- One of two identical side plates of a fork that carries a road wheel of a tracked robot.
- Datum: the pivot; X toward the wheel, Y up, fork in its lowest position.
- Pivot: flanged plain bush, 10 mm outside, with a 2 mm long shank.
- Wheel axle: 5.95 mm spigot at (41, −27).
- Spring pin: 5.95 mm spigot at (−22, 24).
- A fixed 8 mm bar at (13.5, 2) passes through the plate and must stop it at both ends of a 12° upward swing.
- A second 8 mm bar at (−13.5, 2) must never touch it.
- Load at the upper stop, on the more loaded plate: 82 N up at the wheel, 198 N at the spring pin.
- Grit and wet floors; no upkeep.
- 3,200 a year.

All the loads lie in the plate's plane, so a flat profile is enough: 2 mm stainless 304, as thick as the bush's shank is long. It is laser cut and left bare. The three round holes are cut small and reamed in one jig, so both plates of a fork match.

- Around each hole the outline follows a radius: 9 mm at pivot and axle, 6 mm at the spring pin.
- The stop is a curved slot, 9 mm wide on a 13.65 mm radius. Its ends meet the 8 mm bar after 12°, so no separate stop is needed.
- A hollow of 4.5 mm radius clears the second bar with 3° to spare.

At the upper stop the wheel's lever is 45.7 mm, so the pivot section sees 82 x 45.7 = 3.7 N m. With 18 mm of width less the 10 mm hole that is about 42 MPa.

The part in OpenSCAD (millimetres):

```openscad
// Swing arm.

$fn = 96;

PLATE = 2;
BAND = 4;
CLEAT_H = 8;
WHEEL_D = 50;
WHEEL_Z = CLEAT_H + BAND + WHEEL_D / 2;
WHEEL_PITCH = 82;
PIVOT_Z = 64;
REACH = WHEEL_PITCH / 2;
DROP = PIVOT_Z - WHEEL_Z;
ARM_R = 9;
LEVER = [22, 24];
LEVER_R = 6;
STOP_RIM = 8;
ARM_HOLLOWS = [[29, -2, -6], [10, 22, -12]];
BUMP = 12;  // an arm's travel up from its lower stop, where it stands unladen
SPARE_SWING = 3;  // its room beyond that at the other arm's stop
STOP = [13.5, 2];
STOP_D = 8;
STOP_PLAY = 0.5;
BUSH_D = 10;
ARM_HOLE = 6;

ARM_ENDS = [[REACH, -DROP], [-LEVER[0], LEVER[1]]];

r = norm(STOP);
at = atan2(STOP[1], STOP[0]);
ends = STOP_PLAY / r * 180 / PI;

function polar(r, angle) = [r * cos(angle), r * sin(angle)];

function wrap(angle) = (angle % 360 + 360) % 360;

// Direction of the string from circle a to circle b
function way(a, b) =
    atan2(b[1] - a[1], b[0] - a[0]) + asin((a[2] - b[2]) / norm([b[0] - a[0], b[1] - a[1]]));

// Point where a string in the given direction touches circle c
function touch(c, way) = [c[0] + c[2] * sin(way), c[1] - c[2] * cos(way)];

// The outline that a taut string takes, anticlockwise round circles [x, y, radius]; a negative radius is a hollow.
module round_circles(circles) {
    n = len(circles);
    ways = [for (k = [0 : n - 1]) way(circles[k], circles[(k + 1) % n])];
    polygon([
        for (k = [0 : n - 1])
            let (
                c = circles[k],
                start = ways[(k + n - 1) % n],
                sweep = wrap(ways[k] - start) - (c[2] < 0 ? 360 : 0),
                steps = max(2, ceil(abs(sweep) / 360 * $fn))
            )
            for (i = [0 : steps]) touch(c, start + sweep * i / steps)
    ]);
}

// Slot of width d along an arc about the origin
module slot_arc(r, start, end, d, steps = 4) {
    step = (end - start) / steps;
    for (i = [0 : steps - 1])
        hull()
            for (k = [i, i + 1])
                rotate(start + k * step) translate([r, 0]) circle(d = d);
}

linear_extrude(PLATE)
    difference() {
        round_circles([
            [0, 0, ARM_R],
            [REACH, -DROP, ARM_R],
            ARM_HOLLOWS[0],
            [STOP[0], STOP[1], STOP_RIM],
            ARM_HOLLOWS[1],
            [-LEVER[0], LEVER[1], LEVER_R],
            concat(polar(r, 180 - at - BUMP - SPARE_SWING), [-STOP_D / 2 - STOP_PLAY])
        ]);
        circle(d = BUSH_D);
        for (p = ARM_ENDS)
            translate(p) circle(d = ARM_HOLE);
        slot_arc(r, at - BUMP + ends, at - ends, STOP_D + 2 * STOP_PLAY);  // its ends stop the arm on a stop bar
    }
```
